This panel closes the connector box at the back of a robot's base and carries everything that plugs in; it sees coolant splashes and the tug of heavy cables, and 500 are needed a year. Measured from its middle, left and up as seen from outside, six M5 screws hold it at 0 and ±150, ±62, round a 294 by 111 mm opening, within a space of 320 by 140 mm. It takes two heavy-duty sockets at (119, 2) and (54, 2), cut-out 35 by 86, M4 screws 32 by 103; a battery opening, 36 by 62, at (0, 9), M4 screws 30 by 72; a round socket, 24 mm, at (−57, 31), M3 screws on a 26 mm square; a 28 mm spare hole at (−58, −27), M4 screws 39 apart, level; M12 air fittings at (−114, 29), (−114, −5) and (−114, −39); an earth bar at (−143, 2), M4 screws 56 apart, upright; an M4 earth stud at (86.5, −30); and M3 board posts at (15, −43), (−29, −43) and (−29, 1).

Nearly everything here is a hole in a given place, so a flat sheet cut by laser does the job: all windows and holes come from one program and stay true to each other.

I take 4 mm mild steel. It gives an M4 thread 5.7 turns and an M3 thread 8, so the sockets, lids and earth bar screw straight into the plate from outside and can be changed without loose nuts behind it. The thickness also keeps the plate flat between box screws that are 150 mm apart.

The outline is 315 by 138 mm with 7 mm corners, and the windows have 2 mm corners. The earth stud sits in the middle of the 30 mm web between the two socket cut-outs. The air fittings get plain 12.5 mm holes, since they bring their own nuts.

Zinc plating rather than paint keeps the faces conductive for the earth connections. The edges are brushed on both sides, because the plate is too long for our tumbler.

The part in CadQuery (millimetres):

```python
"""Connector plate, drawn where it sits on the robot.

The origin is on the floor, on the upright axis of the base; y points left as seen from outside, z up.
The plate's middle is at y = 0, z = 78, and its outer face at x = -292.
"""

import cadquery as cq

CLEARANCE = {3: 3.4, 4: 4.5, 5: 5.5, 6: 6.6, 8: 9, 10: 11}  # ISO 273 medium


def corners(a, b, at=(0, 0)):
    return [(at[0] + i * a, at[1] + j * b) for i, j in ((1, 1), (-1, 1), (-1, -1), (1, -1))]


PLATE_X, PLATE_T = -292, 4
PLATE_WIDTH = 315
BOX_Z = (9, 147)
PLATE_SCREWS = [(y, z) for y in (-150, 0, 150) for z in (16, 140)]
SOCKETS = [(119, 80), (54, 80)]  # power, encoders
SOCKET_SCREWS, SOCKET_CUTOUT = (16, 51.5), (17.5, 43)  # heavy-duty size 16 B: screws 32 by 103, cut-out 35 by 86
LID_AT = (0, 87)
LID_SCREWS = (15, 36)
LID_WINDOW = (18, 31)
USER_AT, USER_SCREWS, USER_D = (-57, 109), 13, 24
BLANK_AT = (-58, 51)
BLANK_HOLE = 28
BLANK_SCREWS = 19.5
AIR_AT = [(-114, z) for z in (107, 73, 39)]
AIR_THREAD = 12
EARTH_AT = (-143, 80)
EARTH_SCREWS = 28
EARTH_STUD = (86.5, 48)  # flush, between the sockets
BOARD_POSTS = [(15, 35), (-29, 35), (-29, 79)]

# diameter, places
HOLES = [
    (USER_D, [USER_AT]),
    (BLANK_HOLE, [BLANK_AT]),
    (CLEARANCE[5], PLATE_SCREWS),
    (CLEARANCE[3], BOARD_POSTS),
    (AIR_THREAD + 0.5, AIR_AT),
    (4, [EARTH_STUD]),
    (4, [p for at in SOCKETS for p in corners(*SOCKET_SCREWS, at)]),
    (4, corners(*LID_SCREWS, LID_AT)),
    (3, corners(USER_SCREWS, USER_SCREWS, USER_AT)),
    (4, [(BLANK_AT[0] + s * BLANK_SCREWS, BLANK_AT[1]) for s in (1, -1)]),
    (4, [(EARTH_AT[0], EARTH_AT[1] + s * EARTH_SCREWS) for s in (1, -1)]),
]


def slab(width, height, r, places):
    """Plates with rounded corners, as thick as the connector plate, centred on those places."""
    return (
        cq.Workplane("YZ", origin=(PLATE_X, 0, 0))
        .pushPoints(places)
        .rect(width, height)
        .extrude(PLATE_T)
        .edges("|X")
        .fillet(r)
    )


plate = (
    slab(PLATE_WIDTH, BOX_Z[1] - BOX_Z[0], 7, [(0, sum(BOX_Z) / 2)])
    .cut(slab(2 * SOCKET_CUTOUT[0], 2 * SOCKET_CUTOUT[1], 2, SOCKETS))
    .cut(slab(2 * LID_WINDOW[0], 2 * LID_WINDOW[1], 2, [LID_AT]))
)
for d, places in HOLES:
    plate = plate.cut(
        cq.Workplane("YZ", origin=(PLATE_X, 0, 0)).pushPoints(places).circle(d / 2).extrude(PLATE_T)
    )

result = plate
```
